On top of the robot's head runs a ridge that wants a coloured cover, and the forward camera should sit in that cover. Staff must be able to lift it off without tools. 60 a year.

All from the head's centre, x to the rear, z up. The head is a ball of 134 mm radius. The ridge's top is part of a sphere of 162.8 mm radius about x = 17, z = -25. Forward of about x = -34 the ball itself stands above that sphere, by up to 1.4 mm. Seen from above it runs from x = -102 to +107, 68 mm wide at the rear and narrowing forward from about x = -30.

Two upright sockets, 12.6 mm wide, have their floors at x = -45, z = 119 and x = 55, z = 126. Each floor holds an 8 x 3 mm magnet, flush.

The camera is a 12 mm barrel, 26 mm long, looking forward with its lens at x = -100, z = 100. Behind it the head is open, 18 mm wide, back to x = -56.

Lifting off by hand means magnets. Two 12 mm pegs reach down into the sockets and locate the cover, with 0.3 mm of air round each. A magnet pocket in each end, 8.2 mm wide and 3 mm deep, brings the magnets face to face.

The skin follows the ridge. Its inside has a radius of 162.85 mm and its outside 165 mm, so behind about x = -34 it is 2.15 mm thick and follows the ridge with 0.05 mm of air. Farther forward the inside is cut to clear the head's ball, and under the 165 mm sphere alone the skin would thin to 0.7 mm at x = -76, at the tube's rear end and over the head's opening. That is too weak for a cover that is sanded and then lifted off by hand. So the outside also takes in, within the same outline, a ball of 136.2 mm radius about the head's centre, and the skin is at least 2.15 mm thick there too. The outline stands 1 mm outside the ridge all round, which hides the joint from above.

For the camera, a tube 17 mm outside and 24 mm long runs back from the lens into the head's 18 mm opening. Its 12.1 mm bore keeps the barrel level.

A doubly curved skin with pegs one way and a tube across them suits nylon powder printing, which needs no tool or supports. It is then filled and painted.

The model, in CadQuery:

```python
"""Crown."""

import cadquery as cq

WALL = 2.2  # printed shells
SEAM = 0.2  # a magnet's play in its pocket, on the diameter
HEAD_R = 134
CROWN_CENTRE, CROWN_R = (17, 0, -25), 165
CROWN_PLAN = [(-103, -15, 11), (-30, -35, 150), (108, -35, 22), (108, 35, 22), (-30, 35, 150), (-103, 15, 11)]
CROWN_LENS_X, CROWN_LENS_Z = -100, 100
CROWN_PEGS, PEG_D, MAGNET_D, MAGNET_T = [(-45, 119), (55, 126)], 12, 8, 3  # x and z of each peg's end


def ball(centre, r):
    """A sphere with its poles along y and its seam at the bottom."""
    return cq.Workplane(cq.Plane(centre, (0, 0, -1), (0, 1, 0))).sphere(r)


crown = (
    cq.Workplane("XY", origin=(0, 0, HEAD_R / 2))
    .polyline([(x, y) for x, y, _ in CROWN_PLAN])
    .close()
    .extrude(HEAD_R)
)
for x, _, r in CROWN_PLAN[:3]:  # the corners come in pairs, left and right
    crown = crown.edges("|Z").filter(lambda e: abs(e.Center().x - x) < 0.01).fillet(r)

# the second keeps the skin thick where the head's ball stands above the ridge
crown = crown.intersect(ball(CROWN_CENTRE, CROWN_R).union(ball((0, 0, 0), HEAD_R + WALL)))
crown = crown.cut(ball(CROWN_CENTRE, CROWN_R - WALL + 0.05)).cut(ball((0, 0, 0), HEAD_R + 0.05))

lens = cq.Workplane("YZ", origin=(CROWN_LENS_X, 0, CROWN_LENS_Z))
crown = crown.union(lens.circle(8.5).extrude(24).faces("<X").edges().fillet(1.5))
crown = crown.cut(lens.circle(12.1 / 2).extrude(30))

for x, z in CROWN_PEGS:  # each holds a magnet
    end = cq.Workplane("XY", origin=(x, 0, z))
    crown = crown.union(end.circle(PEG_D / 2).extrude(200 - z).intersect(ball(CROWN_CENTRE, CROWN_R - 0.5)))
    crown = crown.cut(end.circle((MAGNET_D + SEAM) / 2).extrude(MAGNET_T))

result = crown
```
